Solvent spilled on our robot's aluminium deck must not run into the long slot in its middle. I need a barrier for each side of the slot; forty a year.

Measure from the slot's centre line and the deck's top. The slot's edge is at 20 mm. A flat cover above the slot reaches out to 30 mm, with its underside 9 mm up, and drips from that edge. Posts close both ends of the slot; their facing sides are 483 mm apart. The deck stops 0.2 mm short of each post. A carriage runs along the slot with its underside only 1 mm above the deck. It has a groove for the barrier, 7 mm wide, centred at 24.5 mm, with its roof 3.6 mm above the deck. The carriage must never touch the barrier. There is no load except wiping with a cloth, and the deck must not get new holes.

The carriage's groove sets the section. A bar 5 mm wide and 3 mm high leaves 1 mm on each side and 0.6 mm above, enough for a bar that is laid by hand. Centred at 24.5 mm it covers 22 to 27 mm, so it stands on solid deck and 3 mm inside the cover's drip edge: what drips from the cover lands outside the barrier.

The length is 482.6 mm, which leaves 0.2 mm at each post. A larger gap would let more liquid round the end, but thin solvent creeps through 0.2 mm too, so the bar alone doesn't keep the slot dry. Once it is laid, a bead of sealant is therefore pressed into and over both gaps, to the bar's full 3 mm height, and runs on round the foot of the post, wherever the deck has the same gap. Like the adhesive, the sealant must be of a kind that the solvents don't dissolve. I choose neutral-cure silicone: solvents may swell it, but even at its buffers the carriage stays 10 mm from the posts, so it doesn't reach the bead. A knife cuts it when the deck has to come off. The model below shows only the bar; the sealant is laid on assembly.

I saw it from 6061 flat bar and anodise it. It is the same metal family as the deck, so the two expand alike, and the solvents don't attack it. A rubber strip would be easier to lay, but it could swell up into the carriage's path. The bar has no holes or steps: it is bonded down along its full length, and the adhesive closes the joint underneath.

CAD program (CadQuery, mm):

```python
"""Kerb. x starts at the bar's own middle, which lies 24.5 mm from the slot's centre line; y 15.5 mm in front of the front post's inner side; z at the deck's top."""

import cadquery as cq

STROKE = 400
OVERRUN = 2.5
BLOCK_L = 15
BUFFER_OUT = 4
SLIDER_L = 54
SLIDER_TAIL = 10
NUT_FLANGE_T = 6
HOME = BLOCK_L + BUFFER_OUT + OVERRUN + NUT_FLANGE_T + SLIDER_L / 2  # the carriage's middle at the drive end of its stroke, from that end of the axis
FAR = BLOCK_L + BUFFER_OUT + OVERRUN + SLIDER_TAIL + SLIDER_L / 2  # and from the other end
LONG = HOME + STROKE + FAR
DECK_GAP = 0.2  # at each post; closed with sealant once the bar is laid
KERB = (5, 3)
X_DRIVE_Y = LONG + 0.5
SLOT_YS = (X_DRIVE_Y - LONG + BLOCK_L + DECK_GAP, X_DRIVE_Y - BLOCK_L - DECK_GAP)  # from post to post

result = (
    cq.Workplane("XY", origin=(0, sum(SLOT_YS) / 2, 0))
    .rect(KERB[0], SLOT_YS[1] - SLOT_YS[0])
    .extrude(KERB[1])
)
```
